- This part is the top of a small four-rotor aircraft: it positions the motors and covers the control board.
- In mm from the motors' centre, on the joint with the lower half; Z up, Y forward, R along the 45 degree diagonals.
- Motors, 7 across and 20 long, at R 60: front faces at Z 13.6, pushed up by rubber feet. Each front has a 2.5 boss and a 1.0 shaft. A propeller hub, 3.6 across, begins at Z 14.6.
- Thrust 0.27 N a motor; the cans get warm.
- Control board 26 x 30 x 0.8, top at Z 1.3, screw holes at Y ±12.4. Both sides have a notch at Y 0, 2.2 deep and 5.4 long; a tab at X 0.2 to 9.4 reaches forward to Y 21.4. Its switch ends at Z 3.8, Y -6.6, under a loose button 5.4 across with a 7.2 flange.
- The board's air-pressure sensor needs outside air.
- Battery pack, 26 wide, slides in from the rear under the board: top at Z -3.8, nose at Y 19.1, a 1.6 x 1.6 rebate along its upper left edge. This half keeps it down.
- Lower half: 1.4 x 5 screws from below at R 60, 7.5 to either side (heads at Z -1.1), and at R 30.8 (heads at Z -4.6).
- Lights with a 3.8 flange at R 49.2; all leads run along the arms and are soldered with this half open.
- Yearly need: 200,000.

Four motor axes must stay parallel, so I let one moulding hold all four cans. Each slides up into a sleeve until its face meets a 1 mm shoulder with a 4.2 mm hole, wide enough for the motor's boss. Three flats, 0.045 mm tight each, centre the can over its top 3 mm. Flats yield where a full round bore would depend on the can's tolerance. Three windows between them let heat out.

The material is ABS, injection moulded with 1 mm walls, and everything draws straight up or down. The canopy's top lies at Z 11.5, over the board. Two bosses take the board's screws, and ribs from the roof back it. Two longer ribs pass through its notches and a third stands ahead of it; they end 0.2 mm above the battery pack and keep it down.

The button runs in a collar with a 5.8 mm hole, in a shallow dish. Three slots in the roof give the sensor its air.

Bosses of 3.1 mm with 1.1 mm pilots take the screws from below. Cups grip the lights, and small combs hold the motor leads above the joint while the shell lies open for soldering.

The part in CadQuery (millimetres):

```python
"""Upper shell."""

import math
import cadquery as cq

WALL = 1.0
RIB = 1.0
DRAFT = 0.6  # degrees
PLAY = 0.2  # a side, between mouldings that slide
SCREW_L = 5
POINT_ANGLE = 26.5
PILOT_D = 1.1
BOSS_D = 3.1
SEAT = 1.1  # plastic under a screw's head
TIP_ROOM = 0.55  # pilot beyond a screw's tip
PILOT_POINT = 0.8  # under a pod's round shoulder the pilot ends in a cone like the screw's
ARMS = {"front right": 45, "front left": 135, "rear left": 225, "rear right": 315}
MOTOR_R = 60
POD_R = 9.5
NECK_R, NECK_HALF = 43, 5
WAIST, NOSE = 19.8, 23.3  # from the centre to the rim between two arms: sides and tail, front
WAIST_RUN, NOSE_RUN = 7.5, 14  # how far the rim runs straight on from there
LOWER_SKIN = dict(hub=9.5, arm=6.5, neck=3.6, flat=5.6)  # depths, and the radius of the pod's flat
UPPER_SKIN = dict(hub=7.5, arm=5.8, neck=5.4, flat=7)
BAND_W, BAND_RISE = 1.0, 0.15  # the band round each neck
POD_SCREW_T = 7.5
LIGHT_R = 49.2
LEG_R = 30.8
LEG_SEAT_Z = -4.6
COMB_R, COMB_SLOT, COMB_Z = 41, 1.25, 2.6  # slots in the upper shell that hold the leads above the seam
TOWER_Z = -9.5
FOOT_FLANGE = 0.9
FOOT_PAD = 1.2
SLEEVE_D, SLEEVE_DRAFT, SLEEVE_MOUTH_D = 9.1, 4, 4.2
SLEEVE_WINDOW = (3, 7)  # wide, high
GRIP_L, GRIP_TIGHT = 3, 0.09  # three flats centre the can in its sleeve
MOTOR_D = 7
MOTOR_L = 20
MOTOR_TAIL_Z = TOWER_Z + WALL + FOOT_FLANGE + FOOT_PAD
MOTOR_FACE_Z = MOTOR_TAIL_Z + MOTOR_L
PROP_Z = MOTOR_FACE_Z + WALL
CLOCKWISE = ("front left", "rear right")
PIP_D = 1.2
PIP_H = 0.4
PIP_POD_R = 52
LIGHT_D = 3.0
LIGHT_FLANGE_D = 3.8
LIGHT_FLANGE_H = 0.8
LIGHT_Z = -LOWER_SKIN["neck"] + WALL + 0.6  # the seat of its flange
LIGHT_CUP_D = 5.7
PACK_H = 12.5
PACK_L = 47
PACK_TAIL = 9  # so far the battery pack stands out of its bay in the lower half
KEY = 1.6
PLUG_L = 2.3
BAY_Z = -17.5
BAY_REAR = -18.9
FLOOR_Z = BAY_Z + WALL
PACK_Z = FLOOR_Z + PLAY + PACK_H / 2
CEILING_Z = PACK_Z + PACK_H / 2 + PLAY
PACK_REAR = BAY_REAR - PACK_TAIL
PLUG_Y = PACK_REAR + PACK_L
BOARD_T = 0.8
FLIGHT_L = 30
FLIGHT_Z = 0.5
FLIGHT_SCREW_Y = 12.4
FLIGHT_NOTCH = (2.2, 5.4)
FLIGHT_TAB_X = (0.2, 9.4)
GUIDE_X, GUIDE_RAMP = 12.1, (3, 1.6)  # ribs that keep the pack down, and their lead-in: long, high
SWITCH_AT = (0, -6.6)
CANOPY = dict(half=15, rear=18.6, front=22.2, height=11.5, top=(5.5, 11.5, 7))
BUTTON_D = 5.4
BUTTON_GUIDE = 2.6
BUTTON_DISH = 0.6
FLIGHT_TOP = FLIGHT_Z + BOARD_T


def slope(height, draft=DRAFT):
    return abs(height) * math.tan(math.radians(draft))


def at(x, y, z=0):
    return cq.Location((x, y, z))


def turned(angle):
    return cq.Location((0, 0, 0), (0, 0, 1), angle)


def on_arms(along, across=0):
    """The same place on all four arms, X along the arm; both sides of it if across is given."""
    return [turned(angle) * at(along, side) for angle in ARMS.values() for side in sorted({across, -across})]


def placed(shape, places):
    """Copies of a shape at these places."""
    return cq.Workplane().newObject([shape.moved(place) for place in places])


def post(d, root, tip, draft=DRAFT):
    """A round along Z: diameter d at its tip, wider at its root by the draft."""
    height = abs(root - tip)
    return cq.Solid.makeCone(d / 2, d / 2 + slope(height, draft), height, cq.Vector(0, 0, tip), cq.Vector(0, 0, root - tip))


def slab(xs, ys, root, tip, corner=0, draft=DRAFT):
    """A block along Z: it spans xs and ys at its tip, with round corners, and is larger at its root by the draft."""
    wires = []
    for z, more in ((root, slope(root - tip, draft)), (tip, 0)):
        outline = cq.Workplane("XY", origin=(sum(xs) / 2, sum(ys) / 2, z)).rect(abs(xs[1] - xs[0]) + 2 * more, abs(ys[1] - ys[0]) + 2 * more)
        face = cq.Face.makeFromWires(outline.val())
        wires.append((face.fillet2D(corner + more, face.Vertices()) if corner else face).outerWire())
    return cq.Solid.makeLoft(wires, True)


def span(width, middle=0):
    return middle - width / 2, middle + width / 2


def crush_bore(d, shaft_d, tight, depth):
    """A round of diameter d with three flats that lie tight on a shaft, one of them toward -X; it reaches down from z = 0."""
    flats = cq.Workplane("XY").polygon(3, 2 * (shaft_d - tight)).extrude(-depth)
    return cq.Workplane("XY").circle(d / 2).extrude(-depth).intersect(flats).val()


def pilot(mouth, depth, point=0):
    """A screw's pilot hole with its lead-in, from the height mouth upward; point: so much of its end is a cone."""
    shoulder = mouth + depth - point
    hole = cq.Workplane(obj=post(PILOT_D, mouth, shoulder, draft=0.5)).union(post(PILOT_D, mouth, mouth + 0.25, draft=40))
    if point:
        hole = hole.union(post(PILOT_D - 2 * slope(point, POINT_ANGLE), shoulder, mouth + depth, draft=POINT_ANGLE))
    return hole.val()


def bezier(values, t):
    """The value at t of a cubic Bezier curve."""
    a, b, c, d = values
    return a * (1 - t) ** 3 + 3 * b * t * (1 - t) ** 2 + 3 * c * t**2 * (1 - t) + d * t**3


def flank(rim, crest, heights):
    """A surface that rises steeply from the rim and rounds over to the crest; both are Bezier curves in plan."""
    steps = [i / 24 for i in range(25)]
    rise = [(bezier((0, 0.03, 0.45, 1), t), bezier((0, 0.55, 1, 1), t)) for t in steps]
    columns = []
    for t in steps:
        outer = cq.Vector(*(bezier(values, t) for values in zip(*rim)))
        inner = cq.Vector(*(bezier(values, t) for values in zip(*crest)))
        height = bezier(heights, t)
        columns.append([outer + (inner - outer) * inward + cq.Vector(0, 0, height * up) for inward, up in rise])
    return cq.Face.makeSplineApprox(columns, tol=1e-5, minDeg=3, maxDeg=8)


def closed(faces, *levels):
    """The solid that these faces bound, with flat faces at the levels where they end."""
    caps = []
    for z in levels:
        edges = [e for f in faces for e in f.Edges() if all(abs(p.z - z) < 1e-5 for p in e.positions((0, 0.5, 1)))]
        caps += [cq.Face.makeFromWires(wire) for wire in cq.Wire.combine(edges, 1e-4)]
    # sewn at a thousandth of the size, which closes seams of up to a micron
    small = cq.Compound.makeCompound(faces + caps).scale(0.001)
    return cq.Solid.makeSolid(cq.Shell.makeShell(small.Faces())).scale(1000)


def quarter(centre, a, b):
    """Bezier points of a quarter ellipse from across the axis to along it."""
    return [(centre, b), (centre + 0.552 * a, b), (centre + a, 0.552 * b), (centre + a, 0)]


def skin(wall=0.0):
    """The half of the X-shaped body above the seam; with wall, the room inside."""
    hub, arm, neck = (UPPER_SKIN[key] - wall for key in ("hub", "arm", "neck"))
    pod, half, flat = POD_R - wall, NECK_HALF - wall, UPPER_SKIN["flat"] - wall / 3

    def root(waist, run):
        r, run = (waist - wall) / math.sqrt(2), run / math.sqrt(2)
        rim = [(r, r), (r + run, r - run), (28, half + 0.9), (NECK_R, half)]
        return flank(rim, [(0, 0), (0.5, 0), (30, 0), (NECK_R, 0)], [hub, hub, arm, neck])

    pod_faces = [
        flank([(NECK_R, half), (50.5 + wall / 2, half - 0.2), (53 + wall / 2, pod), (MOTOR_R, pod)], [(NECK_R, 0), (49, 0.8), (55, flat), (MOTOR_R, flat)], [neck] * 4),
        flank(quarter(MOTOR_R, pod, pod), quarter(MOTOR_R, flat, flat), [neck] * 4)]
    faces = []
    for angle in ARMS.values():
        for hand in (1, -1):
            hub_face = root(NOSE, NOSE_RUN) if angle + 45 * hand == 90 else root(WAIST, WAIST_RUN)
            faces += [(f if hand > 0 else f.mirror("XZ")).moved(turned(angle)) for f in (hub_face, *pod_faces)]
    return closed(faces, 0, neck)


def canopy(wall=0.0):
    """The egg-shaped hood over the flight board; with wall, the room inside."""
    top_half, top_rear, top_front = CANOPY["top"]
    height, faces = CANOPY["height"] - wall, []
    for turn, length, top in ((90, CANOPY["front"], top_front), (-90, CANOPY["rear"], top_rear)):
        face = flank(quarter(0, length - wall, CANOPY["half"] - wall), quarter(0, top - wall / 3, top_half - wall / 3), [height] * 4)
        faces += [f.moved(turned(turn)) for f in (face, face.mirror("XZ"))]
    return closed(faces, 0, height)


def neck_band():
    height = UPPER_SKIN["neck"] + BAND_RISE
    half = NECK_HALF + BAND_RISE
    return (
        cq.Workplane("YZ")
        .moveTo(half, 0)
        .bezier([(0.97 * half, 0.55 * height), (0.55 * half, height), (0, height)], includeCurrent=True)
        .bezier([(-0.55 * half, height), (-0.97 * half, 0.55 * height), (-half, 0)], includeCurrent=True)
        .close()
        .extrude(BAND_W / 2, both=True)
        .val()
    )


def upper_shell_outside():
    top, neck = CANOPY["height"], UPPER_SKIN["neck"]
    motors = on_arms(MOTOR_R)
    sleeve = cq.Workplane(obj=post(SLEEVE_D, neck - 1, PROP_Z, SLEEVE_DRAFT)).edges(">Z").chamfer(0.5).val()
    window = slab((SLEEVE_MOUTH_D / 2 + WALL, MOTOR_D), span(SLEEVE_WINDOW[0]), PROP_Z, PROP_Z - SLEEVE_WINDOW[1])
    switch = at(*SWITCH_AT)
    shell = (
        cq.Workplane(obj=skin())
        .union(canopy())
        .union(placed(neck_band(), on_arms(NECK_R)))
        .union(placed(sleeve, motors))
        .union(placed(post(SLEEVE_D + 1, neck - 0.2, neck + 1.2, draft=40), motors))
        .cut(placed(post(SLEEVE_MOUTH_D, PROP_Z, MOTOR_FACE_Z), motors))
        .cut(placed(window, [motor * turned(turn) for motor in motors for turn in (0, 120, 240)]))  # cooling windows
        .cut(post(BUTTON_D + 2 * PLAY, top, top - BUTTON_GUIDE).moved(switch))
        .cut(post(BUTTON_D + 2 * PLAY, top, top - BUTTON_DISH, draft=55).moved(switch))
    )
    pips = [place for name, place in zip(ARMS, on_arms(PIP_POD_R)) if name in CLOCKWISE]
    shell = shell.union(placed(post(PIP_D, neck - 0.5, neck + PIP_H, draft=10), pips))
    for x, length in ((-2.6, 5), (0, 6), (2.6, 5)):  # vents for the barometer and the board
        shell = shell.cut(slab(span(1.2, x), span(length, 2.5), top + 1, top - WALL - 0.3, corner=0.55))
    return shell


def upper_shell_pilots():
    """Places, heights, depths and points of the screws' pilot holes."""
    return [(on_arms(MOTOR_R, POD_SCREW_T), 0, SCREW_L - SEAT + TIP_ROOM, PILOT_POINT),
            (on_arms(LEG_R), LEG_SEAT_Z + SEAT, SCREW_L - SEAT + TIP_ROOM, 0),
            ([at(0, y) for y in span(2 * FLIGHT_SCREW_Y)], FLIGHT_TOP, SCREW_L - BOARD_T + TIP_ROOM, 0)]


def light_cup():
    """Three flats grip a light's flange; the motor's leads lie in the slot behind it, which runs along the arm."""
    rim, seat = LIGHT_Z + 0.1, LIGHT_Z + LIGHT_FLANGE_H
    grip = crush_bore(LIGHT_FLANGE_D + 0.1, LIGHT_FLANGE_D, GRIP_TIGHT, seat - rim)
    return (
        cq.Workplane(obj=post(LIGHT_CUP_D, UPPER_SKIN["neck"], rim))
        .cut(placed(grip, [at(0, 0, seat) * turned(90)]))
        .cut(post(LIGHT_D + PLAY, seat, UPPER_SKIN["neck"] - WALL - 0.1))
        .cut(slab(span(LIGHT_CUP_D + 1), span(COMB_SLOT), rim, COMB_Z))
        .val()
    )


def guide_rib(end):
    """A rib along Y that ends at this height, with a ramp for the pack's nose."""
    rear, front = span(FLIGHT_NOTCH[1] - 0.6)
    ramp = (
        cq.Workplane("YZ")
        .polyline([(rear + GUIDE_RAMP[0], end), (rear - GUIDE_RAMP[0], end + 2 * GUIDE_RAMP[1]), (rear - GUIDE_RAMP[0], end)])
        .close()
        .extrude(RIB, both=True)
    )
    return cq.Workplane(obj=slab(span(RIB), (rear, front), CANOPY["height"], end)).cut(ramp).val()


def upper_shell_fittings():
    """Bosses, ribs and posts, each from above the roof down to its end."""
    top, nose_rib = CANOPY["height"], FLIGHT_TAB_X[0] - 1.4
    combs = on_arms(COMB_R, (COMB_SLOT + RIB) / 2 + 0.05) + on_arms(LEG_R, (BOSS_D + RIB) / 2 + COMB_SLOT + 0.1)
    fittings = cq.Workplane(obj=post(BUTTON_D + 2 * PLAY + 2 * WALL, top, top - BUTTON_GUIDE).moved(at(*SWITCH_AT)))
    for places, z, *_ in upper_shell_pilots():
        fittings = fittings.union(placed(post(BOSS_D, top, z), places))
    fittings = (
        fittings
        .union(placed(slab(span(BOSS_D - 0.4), span(2.4), top, 0), on_arms(MOTOR_R, POD_SCREW_T + 1.2)))  # ties each pod boss to the wall
        .union(placed(light_cup(), on_arms(LIGHT_R)))
        .union(placed(slab(span(RIB), span(RIB), top, 0), combs))
        .union(placed(guide_rib(CEILING_Z), [at(GUIDE_X - 0.4, 0)]))
        .union(placed(guide_rib(CEILING_Z - KEY), [at(-GUIDE_X, 0)]))  # runs in the pack's rebate
    )
    for hand in (1, -1):
        fittings = fittings.union(slab((hand * (GUIDE_X - 2.4), hand * (GUIDE_X - 0.2)), span(RIB), top, FLIGHT_TOP))  # the board rests on these
        for y in span(9):  # locate the lower shell's rim
            fittings = fittings.union(slab((hand * 17, hand * 18.6), span(RIB, y), top, -1.2))
            fittings = fittings.union(slab((hand * 17, hand * 21), span(RIB, y), top, 0))
    return (
        fittings
        .union(slab(span(RIB, nose_rib), (FLIGHT_L / 2 + 1.5, PLUG_Y + PLUG_L - 0.2), top, CEILING_Z))  # keeps the pack's nose down
        .union(slab(span(RIB, nose_rib), (FLIGHT_L / 2 + 1.5, NOSE), top, 0))
        .union(slab((nose_rib, FLIGHT_TAB_X[0] + 2), span(RIB, FLIGHT_L / 2 + 2.5), top, FLIGHT_TOP))  # backs the board's tab
    )


def upper_shell_room():
    """The room inside, and the same reaching below the seam, past the ends of the bosses and ribs."""
    seat = crush_bore(MOTOR_D + 0.15, MOTOR_D, GRIP_TIGHT, GRIP_L).moved(at(0, 0, MOTOR_FACE_Z))
    room = (
        cq.Workplane(obj=skin(WALL))
        .union(canopy(WALL))
        .union(slab(span(120), span(120), 0, -6, draft=0))
        .cut(upper_shell_fittings())
        .union(placed(seat, on_arms(MOTOR_R)))
        .union(placed(post(MOTOR_D + 0.15, 2, MOTOR_FACE_Z - GRIP_L, SLEEVE_DRAFT), on_arms(MOTOR_R)))
    )
    for places, z, depth, point in upper_shell_pilots():
        room = room.union(placed(pilot(z, depth, point), places))
    return room


result = (
    upper_shell_outside()
    .union(slab(span(100), span(100), 0, -5, draft=0))  # stock for what reaches below the seam
    .cut(upper_shell_room())
)
```
